The owner of a cleaning robot lifts this tub out to empty it, and should see how full it is; it holds at least 350 ml with its lid on. In mm from the robot's centre at floor level, y forward, it sits over a floor at height 27 and a slope that rises from y -15 there to y 4 at height 55, then runs level. Air enters from below through a passage about 68 by 11.7 round (5, 18.75), against a seal whose top is at height 58.4, and leaves to the rear at y -58 through 66 by 24 centred at height 55, past a filter 110 by 42 by 10. A lid with a foam seal closes it at 74.6, presses the filter's top back, catches the tub in front at x ±56, height 62.55, and swings on pins at (±74, -61), height 72.3; a magnet at (44, 28), height 64, reports it. Sides stay within x ±89 at the top and ±87.4 at the floor. Suction is 4,000 Pa; 100,000 yearly.

Clear ABS shows the dust and survives a knock against the dustbin. The tub is 176 by 86 mm and follows the slope beneath it, so the deep part lies behind and a shelf at 58.4 takes the inlet. With 2.2 mm walls the section is about 28.3 cm², and over 171 mm that makes 484 ml, some 400 once filter and lid take their share.

Beside the outlet, suction bends the rear wall with 0.75 × 0.004 × (47 / 2.2)² = 1.4 MPa, which is little. A raised lip round the inlet seats a flap and holds dust back when the air stops. Two guides hold the filter's foot against the rear wall, over the outlet; they open upward, and the lid presses its top back.

The walls taper 1 degree, so the tub leaves the mould and also drops easily into its bay. A slide forms the outlet and two side pins the hinge holes. Lugs in front give the lid's catches their hold.

CAD program (build123d, mm):

```python
"""Bin."""

import math
from build123d import *

DRAFT = 1
RIB_DRAFT = 0.6
WALL = 3
SKIN = 2
FLOOR = 24
FLOOR_TOP = FLOOR + WALL
INLET_X = (-30, 40)
INLET_Y = (12, 25.5)
BIN_X, BIN_Y, BIN_TOP, BIN_T, BIN_SHELF = 88, (-58, 28), 74.6, 2.2, 58.4
SEAL_SHUT = 2.1
BIN_HOOK_X = 56
BIN_LUG = (12, 1.55, 12)
BIN_HINGE = (74, -61, 72.3)
KNUCKLE_R = 2.2
KNUCKLE_W = 6
HINGE_PIN = (2, 14)
BIN_LIP_Z, BIN_MAGNET = BIN_SHELF + 5.5, (44, 64)
OUTLET_X, OUTLET_Z = 33, (43, 67)
FILTER = (110, 10, 42)


def lean(height, draft=DRAFT):
    return abs(height) * math.tan(math.radians(draft))


def rect(x0, x1, y0, y1, r=0):
    return [(x0, y0, r), (x1, y0, r), (x1, y1, r), (x0, y1, r)]


def around(x, y, long, wide, r=0):
    return rect(x - long / 2, x + long / 2, y - wide / 2, y + wide / 2, r)


def outline(corners, inset=0, z=0):
    """A closed wire through corners (x, y) or (x, y, radius), moved inward by inset."""
    if sum(a[0] * b[1] - a[1] * b[0] for a, b in zip(corners, corners[1:] + corners[:1])) < 0:
        corners = corners[::-1]
    spots, ends = [Vector(c[0], c[1], z) for c in corners], []
    for k, spot in enumerate(spots):
        come, go = (spot - spots[k - 1]).normalized(), (spots[(k + 1) % len(spots)] - spot).normalized()
        turn = math.atan2(come.cross(go).Z, come.dot(go))
        inward = Vector(0, 0, 1).cross(come + go).normalized()
        tip, side = spot + inward * (inset / math.cos(turn / 2)), math.copysign(1, turn)
        r = max(corners[k][2] - side * inset, 0.1) if corners[k][2:] and corners[k][2] else 0
        back = r * math.tan(abs(turn) / 2)
        ends.append((tip - come * back, tip + inward * (side * r * (1 / math.cos(turn / 2) - 1)), tip + go * back))
    edges = []
    for (start, middle, end), following in zip(ends, ends[1:] + ends[:1]):
        if (end - start).length > 1e-6:
            edges.append(Edge.make_three_point_arc(start, middle, end))
        if (following[0] - end).length > 1e-6:
            edges.append(Edge.make_line(end, following[0]))
    return Wire(edges)


def block(corners, z0, z1, inset=0, draft=None):
    """The outline at z0, raised or sunk to z1, where its draft makes it smaller. Walls to 3 high have none."""
    draft = (DRAFT if abs(z1 - z0) > 3.01 else 0) if draft is None else draft
    if not draft:
        return Solid.extrude(Face(outline(corners, inset, z0)), (0, 0, z1 - z0))
    return Solid.make_loft([outline(corners, inset, z0), outline(corners, inset + lean(z1 - z0, draft), z1)], ruled=True)


def post(at, d, z0, z1, draft=None):
    """A round boss or hole of diameter d at z0, which its draft makes smaller toward z1."""
    draft = (RIB_DRAFT if abs(z1 - z0) > 3.01 else 0) if draft is None else draft
    foot = Plane((at[0], at[1], z0), x_dir=(1, 0, 0), z_dir=(0, 0, z1 - z0))
    return Solid.make_cone(d / 2, d / 2 - lean(z1 - z0, draft), abs(z1 - z0), foot) if draft else Solid.make_cylinder(d / 2, abs(z1 - z0), foot)


def pin(at, d, z0, z1):
    return post(at, d, z0, z1, 0)


def along_x(profile, x0, x1):
    """A profile of corners (y, z) drawn out along x."""
    return block(profile, x0, x1, draft=0).moved(Plane.YZ.location)


def along_y(profile, y0, y1):
    """A profile of corners (x, z) drawn out along y."""
    return block(profile, -y0, -y1, draft=0).moved(Plane.XZ.location)


def cross_hole(y, z, d, x0, x1):
    return pin((y, z), d, x0, x1).moved(Plane.YZ.location)


def cut(*tools):
    add(list(tools), mode=Mode.SUBTRACT)


def inside_corners(shape, *levels):
    """The level edges at these heights, or all edges, in which two faces meet in a sharp inside corner."""
    borders, found = {}, ShapeList()
    for face in shape.faces():
        for edge in face.edges():
            if not levels or any(all(abs((edge @ t).Z - z) < 0.001 for t in (0, 0.4, 1)) for z in levels):
                borders.setdefault(edge, []).append((face, edge))
    for (face, edge), (other, _) in (pair for pair in borders.values() if len(pair) == 2):
        if face.normal_at(edge @ 0.5).cross(other.normal_at(edge @ 0.5)).dot(edge % 0.5) < -0.5:
            found.append(edge)
    return found


def rooted(floor, wall, r, *levels):
    """A wall on a floor, with its root rounded."""
    joined = floor.solid().fuse(wall)
    return joined.fillet(r, inside_corners(joined, *levels))


def common(a, b):
    return a.intersect(b).solids()[0]


def paired(*solids):
    """The solids, and their mirror images on the left side."""
    return [s for solid in solids for s in (solid, solid.mirror(Plane.YZ))]


BIN = rect(-BIN_X, BIN_X, *BIN_Y, 6)


def bin_body(t):
    profile = [(-70, FLOOR_TOP + t), (-15.9 - 0.52 * t, FLOOR_TOP + t, 4 - t), (4.7 - 0.52 * t, BIN_SHELF + t, 1.5 + t), (40, BIN_SHELF + t), (40, 90), (-70, 90)]
    return common(block(BIN, BIN_TOP + t, 20, inset=t - lean(t)), along_x(profile, -100, 100))


def bin_outlet():
    return block(rect(-OUTLET_X, OUTLET_X, *OUTLET_Z, 4), 66, 54.5, draft=DRAFT).moved(Plane.XZ.location)


def filter_y(z):
    """The filter's rear face, which leans as the bin's wall does."""
    return BIN_Y[0] + BIN_T + SEAL_SHUT + lean(BIN_TOP - z)


def at_hooks(*solids):
    """The solids at the two catches of the bin's lid, with their y pointing forward from the rim."""
    return [s.moved(Pos(x, BIN_Y[1], 0)) for s in solids for x in (BIN_HOOK_X, -BIN_HOOK_X)]


def knuckle(x, wide, top, front):
    _, y, z = BIN_HINGE
    r = KNUCKLE_R
    profile = [(y - r - 0.05, top), (y - r + 0.05, z - r, r - 0.3), (front - 0.05, z - r, r - 0.3), (front + 0.05, top)]
    return common(along_x(profile, x - wide, x + wide), block(around(x, y, wide, 20), top, z - r - 1, draft=RIB_DRAFT))


def hinge_holes(d, wide):
    """The holes across the mould's pull, for the pins of the lid's hinges."""
    x, y, z = BIN_HINGE
    return paired(cross_hole(y, z, d, x - wide / 2, x + wide / 2))


inlet, x, y = rect(*INLET_X, *INLET_Y, 4), FILTER[0] / 2 + 0.3, filter_y(FLOOR_TOP) + FILTER[1]
with BuildPart() as tub:
    add(bin_body(0))
    cut(bin_body(BIN_T))
    fillet(inside_corners(tub.part), 0.8)  # the filter's gasket lies in this corner
    add(common(rooted(block(inlet, BIN_SHELF + 1, BIN_SHELF + BIN_T, inset=-3), block(inlet, BIN_SHELF + 1, BIN_LIP_Z, inset=-0.6), 0.8, BIN_SHELF + BIN_T), bin_body(1)))  # the seat of the flap
    wall = along_x([(BIN_Y[0] + t + lean(BIN_TOP - z), z) for t, z in ((0.4, FLOOR_TOP + 0.5), (BIN_T, FLOOR_TOP + 0.5), (BIN_T, 60), (0.4, 60))], x - 5, x + 7)
    angle = block([(x, BIN_Y[0] + 1.6), (x + SKIN, BIN_Y[0] + 1.6), (x + SKIN, y + SKIN, 1.2), (x - 6, y + SKIN), (x - 6, y), (x, y)], FLOOR_TOP + 1, 58, draft=RIB_DRAFT)
    guide, foot = wall.fuse(angle), angle.fuse(block(rect(x - 8, x + 5, BIN_Y[0] + 1.2, y + 5), FLOOR_TOP + 1, FLOOR_TOP + BIN_T))
    guide = guide.fillet(0.8, [edge for edge in inside_corners(guide) if edge.length > 20 and edge.center().Y < y - 1])
    foot = foot.fillet(0.8, [edge for edge in inside_corners(foot, FLOOR_TOP + BIN_T) if edge.center().X > x + 1.5 or edge.center().Y > y + 1.5])
    add(paired(*(s.cut(post((x - 0.35, y - 0.35), 1.6, FLOOR_TOP + 1, 59, draft=-RIB_DRAFT)) for s in (guide, foot))))  # the filter's guides, with a round relief for its corner
    add(at_hooks(block(rect(-BIN_LUG[0] / 2, BIN_LUG[0] / 2, -1, BIN_LUG[1]), BIN_TOP, BIN_TOP - BIN_LUG[2], draft=RIB_DRAFT)))
    add(paired(knuckle(BIN_HINGE[0], KNUCKLE_W, BIN_TOP, BIN_Y[0] + 1.9)))
    (x, z), y = BIN_MAGNET, BIN_Y[1]  # the seat of the magnet by which the main board finds the bin
    add(block(around(x, y, 9, 3.6), BIN_TOP, z - 1, draft=RIB_DRAFT).cut(along_y([(x - 3.15, z - 2), (x + 3.15, z - 2), (x + 3.05, z + 3.05, 3), (x - 3.05, z + 3.05, 3)], y - 3, y + 3)).solids()[0])
    cut(block(inlet, BIN_LIP_Z + 0.5, BIN_SHELF - 1, inset=1), bin_outlet(), *hinge_holes(HINGE_PIN[0], KNUCKLE_W))

result = tub.part
```
